Two round-bodied connectors on a motor have flat square flanges, each clamped by four M3 screws 20.8 mm from its centre, and each needs a seal to IP65 against coolant and oil at up to 90 °C. Under both flanges lies a round recess, 1.2 mm deep and at least 36.4 mm across, with metal touching metal outside it. The recess opens into a hole of 29.5 mm at one connector and 31.9 mm at the other, and the connector's 28.6 mm body passes through. One seal should serve both places; 40,000 a year.

A plain flat ring is enough, because the recess places it and the flange stops on metal. It is cut from 1.5 mm nitrile sheet on a steel-rule die and squeezed to 1.2 mm, a fifth.

- The outside is 36 mm. It drops into the recess with at least 0.2 mm all round and lies wholly inside the screws, so none of them pierces the seal.
- The bore is 31 mm. It leaves 1.2 mm round the connector's body. Over the larger hole the ring still has about 2 mm of metal under it.
- Rubber keeps its volume: a 2.5 mm band squeezed by a fifth wants to be about 3.1 mm wide. The room outside and inside takes that up, so the flange can come down on its stop.

The model, in FreeCAD:

```python
"""Receptacle gasket."""

import FreeCAD as App
import Part
from FreeCAD import Vector

GASKET_T = 1.5
GASKET_BORE = 31
GASKET_D = 36

outer = Part.makeCylinder(GASKET_D / 2, GASKET_T)
bore = Part.makeCylinder(GASKET_BORE / 2, GASKET_T)

result = outer.cut(bore)
Part.show(result)
```
